Frame and lever of a pipe wrench; 20,000 a year, used wet and gritty.

Datum: a point at the head, on the handle's centre line and middle plane. X runs down the handle, −Y toward the mouth.

- Hook shank, 30 × 14 mm: axis at Y 46, tips ±2.5° about X 51.
- Nut, Ø38 × 23: centred at X 69.5, thumb-turned; thrusts 24 kN toward the head, tilted 2.5°.
- Heel jaw, 25 wide, 43.5 long: seat corner at X 7, Y 20.5; seat recedes 6° toward the mouth. Side load 14 kN toward +Y. Lug 8.8 wide, 15 deep; Ø5 cross pin 7 deep, 23 from the corner.
- Spring guide round the shank: 0.7 strip on the front edge; 7 wide strap at X 31, reaching Z −8.5; pad behind, 17 long.
- Coil, Ø8: X 31, Y 61.8 to 69.8.
- Hand: 500 N at X 305, occasionally 1,000 N near the end.
- Hangs on an 8 mm hook.
- Room: 45 thick, ending before X 410. Light.

Low mass and a cored head point to A356-T6, gravity die cast round a sand core, powder coated, then milled at the seats and drilled. Coated last, the heel's slot would lose up to 0.2 mm and bind on the lug.

The grip is an I-beam with a 10 mm web. At X 150 the 500 N push gives 78 N m over about 3,900 mm³, only 20 MPa. It narrows to about 24 mm and swells at the end to stop the hand.

The passage is 15 mm wide and flares both ways from a throat at X 51, so the shank can tip without a hinge. Pockets hold the strap, pad and coil. The nut's gap is 25 mm, and the rear of its seat leans 2.5° to meet the tilted nut flat.

A 4.5 mm shoulder takes the heel's side load, so the pin does not. The heel's slot is 9 mm wide.

The nut's seat is pressed hardest: on bare aluminium, 24 kN on about 105 mm² would be 230 MPa, above the 185 MPa yield, and could dent it. So the leaning part of the seat is milled 3 mm deeper, and a hardened steel plate, 31 × 13 × 3 mm and slotted to match the passage, is bonded in flush. That spreads the thrust over about 180 mm², or 133 MPa. The thrust presses the plate home; only the bond keeps it from sliding out at the back.

CAD program (CadQuery, mm):

```python
"""Handle."""

import math
import cadquery as cq


def both_sides(corners):
    """Corners (x, y, radius) out along -Y and back along +Y."""
    return [(x, -y, r) for x, y, r in corners] + corners[::-1]


THREAD_D = 30
AXIS_Y = 46  # from the handle's centre line to the shank's
ROCK, THROAT_X, THROAT_PLAY = 2.5, 51, 0.8  # the shank rocks so many degrees each way in the throat of its passage, which is left as cast
JAW_T = 25
ROOT_R = 0.5
NUT_X = 69.5
NUT_D = 38
CAST_DRAFT, EDGE_R, WEB_T = 3, 3, 10
GAP_W, GAP_FLOOR, GAP_R = 25, 24, 3
GAP_X0, GAP_X1 = NUT_X - GAP_W / 2, NUT_X + GAP_W / 2
THRUST_AT = cq.Location((GAP_X0, AXIS_Y + 8, 0), (0, 0, 1), ROCK)  # from here back the nut's seat leans, so that the nut lies flat on it at full bite
PLATE_T = 3  # hardened steel plate under the nut, bonded flush into the leaning part of the seat
CAST_STOCK = 1.5  # on the sides and floor of the nut's gap, which are milled
GRIP = [(200, 16, 900), (316, 11.3, 220), (377, 19, 16.5)]  # one side of the grip, which swells at its end
HEAD = [(126, 18.5, 30), (97, 37.5, 22), (GAP_X1 - CAST_STOCK, 36.5, 0), (GAP_X1 - CAST_STOCK, GAP_FLOOR + CAST_STOCK, GAP_R),
        (GAP_X0 + CAST_STOCK, GAP_FLOOR + CAST_STOCK, GAP_R), (GAP_X0 + CAST_STOCK, 75, 10), (32, 75, 70), (10, 70, 13), (2.5, 36, 90), (2.5, -22, 0), (100, -19, 900)]
TROUGH_FLOOR = [(44, -12, 6), *both_sides([(316, 4.5, 220), (369, 8.5, 7.7)]), (44, 9, 6)]
TROUGH_TOP = [(16, -17.5, 9), *both_sides([(316, 9, 215), (373.5, 13.5, 12.3)]), (23, 13.5, 9)]
TROUGH_TOP_Z = 17
TROUGH_R, TROUGH_RIM_R = 2.5, 1.5
EYE = [(343, 5, 3), (368, 6.5, 5.9)]
THICKNESS = [(0, 13, 14), (10, 13, 14), (20, 12.9, 14.1), (32, 12.3, 15.2), (44, 11.5, 16.3), (56, 10.9, 16.5), (72, 10.4, 16.4), (92, 10, 15.8),
             (120, 9.5, 14.3), (160, 9, 12.4), (210, 8.6, 10.3), (260, 8.4, 8.8), (320, 8.5, 8.5), (380, 9.3, 9.3)]
CROWN = 1.5  # the housing thins by this toward its back
PASSAGE_W, PASSAGE_R, MOUTH_X, CORE_X0, CORE_X1, CORE_DRAFT, CORE_R = 15, 2.5, 8, -15, 125, 1, 1.5
FRONT_WALL = [(CORE_X0, 0, 0), (THROAT_X, 0, 2), (THROAT_X + 4, 1.6, 8), (CORE_X1, 9.5, 0)]
STRAP_RECESS, PAD_RECESS, PAD_RECESS_L = 2.5, 3.5, 20
SEAT_X, SEAT_Y, SEAT_ANGLE = 7, 20.5, 6
HEEL_AT = cq.Location((SEAT_X, SEAT_Y, 0), (0, 0, 1), SEAT_ANGLE)
HEEL_L = 43.5
HEEL_H = 11.5
SLOT_W = 9
SLOT_DEPTH = 16.5
SLOT_Y = -27
SLOT_R = 25
PIN_D = 5
PIN_X = 7
PIN_Y = -23
SHANK_T = 14
LEAF_T = 0.7
LEAF_W = 10
LEAF_IN = THREAD_D / 2 + 0.1
LEAF_OUT = LEAF_IN + LEAF_T
COIL_X = 31
STRAP_W = 7
COIL_D = 8
COIL_FITTED = 8


def outline(corners):
    """A face through corners (x, y, radius)."""
    points = [c[:2] for c in corners]
    shape = cq.Sketch().polygon(points + points[:1])
    for x, y, r in corners:
        if r:
            shape = shape.vertices(cq.selectors.NearestToPointSelector((x, y, 0))).fillet(r).reset()
    return shape


def cross_section(x, front, rear):
    """The wire round the handle's upper half at x."""
    side = cq.Edge.makeSpline(
        [cq.Vector(-GAP_FLOOR, front), cq.Vector(GAP_FLOOR, rear), cq.Vector(80, rear - CROWN)],
        tangents=[cq.Vector(1, 0), cq.Vector(1, 0), cq.Vector(1, -0.07)],
    )
    points = [side.startPoint(), cq.Vector(-GAP_FLOOR, -1), cq.Vector(80, -1), side.endPoint()]
    lines = [cq.Edge.makeLine(a, b) for a, b in zip(points, points[1:])]
    return cq.Wire.assembleEdges([side, *lines]).moved(cq.Plane.named("YZ", (x, 0, 0)).location)


def handle_half():
    """The handle's outside above the parting: I-beam, housing, lugs and hanging eye."""
    # between the flanges, running out toward the head
    trough = (
        cq.Workplane()
        .placeSketch(
            outline(TROUGH_FLOOR).moved(cq.Location((0, 0, WEB_T / 2))),
            outline(TROUGH_TOP).moved(cq.Location((0, 0, TROUGH_TOP_Z))),
        )
        .loft(ruled=True)
        .faces("<Z").edges().fillet(TROUGH_R)
    )
    half = cq.Workplane(obj=cq.Solid.makeLoft([cross_section(*t) for t in THICKNESS]))
    half = half.intersect(cq.Workplane().placeSketch(outline(both_sides(GRIP) + HEAD)).extrude(TROUGH_TOP_Z, taper=CAST_DRAFT))
    half = half.faces("%BSPLINE").sort(lambda f: f.Area())[-1].edges().fillet(EDGE_R)
    half = half.cut(trough)
    top = half.faces("%BSPLINE").sort(lambda f: f.Area())[-1].val()
    half = half.newObject(top.innerWires()[0].Edges()).fillet(TROUGH_RIM_R)
    eye = outline(both_sides(EYE)).faces().val().outerWire()
    eye_top = eye.offset2D(TROUGH_TOP_Z * math.tan(math.radians(CAST_DRAFT)), "intersection")[0]
    eye_top = eye_top.moved(cq.Location((0, 0, TROUGH_TOP_Z)))
    return half.cut(cq.Workplane(obj=cq.Solid.makeLoft([eye, eye_top])))


def handle_core():
    """The passage, flared both ways from its throat so that the shank can rock, its spring pockets, and the channel between the lugs"""
    flare, throat = math.tan(math.radians(ROCK)), THREAD_D / 2 + THROAT_PLAY
    land = LEAF_OUT + LEAF_W / 2 * math.tan(math.radians(CORE_DRAFT))
    front = [(x, -land - (THROAT_X - x) * flare - depth, r) for x, depth, r in FRONT_WALL]
    stop = flare - THROAT_PLAY / (THROAT_X - MOUTH_X)  # the shank meets the rear wall at the mouth
    rear = [(CORE_X1, throat + (CORE_X1 - THROAT_X) * flare, 0), (THROAT_X, throat, 20), (CORE_X0, throat + (THROAT_X - CORE_X0) * stop, 0)]
    core = (
        cq.Workplane()
        .placeSketch(outline(front + rear))
        .extrude(PASSAGE_W / 2, taper=CORE_DRAFT)
        .faces(">Z").edges().fillet(PASSAGE_R)
        .mirror("XY", union=True)
    )
    # Recesses for the strap, which keeps the leaf in its place, and for the pad
    for y, z, size in ((0, -PASSAGE_W / 2, (STRAP_W + 2, 2 * (LEAF_OUT + STRAP_RECESS), 2 * STRAP_RECESS)),
                       (LEAF_OUT, 0, (PAD_RECESS_L, 2 * PAD_RECESS, SHANK_T))):
        core = core.union(cq.Workplane(origin=(COIL_X, y, z)).box(*size).edges().fillet(CORE_R))
    # pocket for the coil spring
    pocket = (
        cq.Workplane("XZ")
        .moveTo(COIL_X, 0)
        .circle(COIL_D / 2 + 1)
        .extrude(-LEAF_OUT - COIL_FITTED)
        .faces(">Y").edges().fillet(1)
    )
    return core.union(pocket).translate((0, AXIS_Y, 0))


handle = handle_half().mirror("XY", union=True).cut(handle_core())

# gap for the nut
handle = handle.cut(
    cq.Workplane(origin=(NUT_X, GAP_FLOOR, 0))
    .box(GAP_W, 2 * NUT_D, 2 * JAW_T, centered=(True, False, True))
    .edges("|Z").fillet(GAP_R)
)
# the leaning part of the nut's seat, sunk for its plate
handle = handle.cut(
    cq.Workplane(cq.Plane(THRUST_AT))
    .center(-PLATE_T, 0)
    .box(GAP_W / 2, NUT_D, 2 * JAW_T, centered=(False, False, True))
)

# heel seat, and the shoulder that takes the heel's side load
heel_plane = cq.Plane(HEEL_AT)
handle = handle.cut(
    cq.Workplane(heel_plane)
    .center(-HEEL_H, -HEEL_L)
    .box(2 * HEEL_H, 2 * HEEL_L, 2 * JAW_T)
    .edges("|Z").fillet(ROOT_R)
)
handle = handle.cut(
    cq.Workplane(heel_plane).moveTo(PIN_X, PIN_Y).circle(PIN_D / 2).extrude(JAW_T, both=True)
)

# slot for the heel's lug; it runs out toward the shoulder
handle = handle.cut(
    cq.Workplane(heel_plane)
    .moveTo(SLOT_DEPTH - SLOT_R, SLOT_Y - HEEL_L / 2)
    .slot2D(HEEL_L + 2 * SLOT_R, 2 * SLOT_R, 90)
    .extrude(SLOT_W / 2, both=True)
)

result = handle
```
